- Closes the 38 mm passage between a drone's electronics bay and each hollow arm; 8,000 a year.
- The passage is about 8 mm long and opens on a flat face, 64 mm wide, in the bay. The part goes in from there.
- Later the buyer leads two AWG12 wires (about 4.5 mm) and a 2.8 mm signal lead through it. Their plugs are already on, and need the full 38 mm hole.
- A 5 mm bolt crosses the arm on its axis just behind the passage; wires must run beside it.
- Frames are sold without wires, and must be tight in that state too.
- Damp and chemical mist come up the arm.

Plugs larger than the wires rule out a closed grommet, so this is a split bung: pull it out, pass the plugs, lay the wires in and push it back. Compression-moulded EPDM is soft enough for that.

The body is 39.6 mm for a 38 mm hole and 6 mm long. Its 1.6 mm of squeeze closes the 1 mm slit and grips the wires in bores of 4.2, 2.6 and 4.2 mm. A 1.2 mm chamfer leads it in.

The bores stand in a row 9 mm off the axis, parallel to the bolt, which leaves about 4 mm between wire and bolt. The slit joins all three and runs out through the rim.

A 43 mm flange stops the bung at the bay's face. It is 1 mm thick and unbroken, so it seals an unwired frame; the buyer cuts it along the slit.

The part in FreeCAD (millimetres):

```python
"""Arm seal."""

import math
import FreeCAD as App
import Part
from FreeCAD import Vector

RIB_DRAFT = 0.6
ARM_SEAL = (38, 39.6, 9, [(-7, 4.2), (0, 2.6), (7, 4.2)])  # its hole; its free size; how far its bores lie beside the cross bolts; places and sizes for two AWG12 wires and a signal lead
SEAL_L, SEAL_SLIT, SEAL_LAP, SEAL_FLANGE = 6, 1, 2.5, 1


def slope(height, angle):
    return abs(height) * math.tan(math.radians(angle))


def lead_seal(d, free_d, aside, bores):
    """A split bung, shut by a skin until it is used. It is pulled out so that the plugs can pass its hole; the skin is cut along the slit,
    the leads are laid into their bores, and the hole squeezes slit and bores shut as it is pushed back"""
    seal = Part.makeCylinder(free_d / 2, SEAL_L)
    seal = seal.makeChamfer(1.2, [e for e in seal.Edges if e.CenterOfMass.z > SEAL_L - 0.01])
    flange = Part.makeCylinder(d / 2 + SEAL_LAP, SEAL_FLANGE, Vector(0, 0, -SEAL_FLANGE))
    seal = seal.fuse(flange).removeSplitter()
    cuts = [Part.makeCylinder(bore / 2, SEAL_L, Vector(x, aside, 0)) for x, bore in bores]

    # The slit widens toward the top and runs from the first bore out through the side
    x0 = bores[0][0]
    low = SEAL_SLIT / 2
    high = low + slope(SEAL_L, RIB_DRAFT)
    profile = Part.makePolygon([
        Vector(x0, aside - low, 0),
        Vector(x0, aside + low, 0),
        Vector(x0, aside + high, SEAL_L),
        Vector(x0, aside - high, SEAL_L),
        Vector(x0, aside - low, 0),
    ])
    cuts.append(Part.Face(profile).extrude(Vector(d - x0, 0, 0)))
    return seal.cut(cuts[0].multiFuse(cuts[1:])).removeSplitter()


result = lead_seal(*ARM_SEAL)
Part.show(result)
```
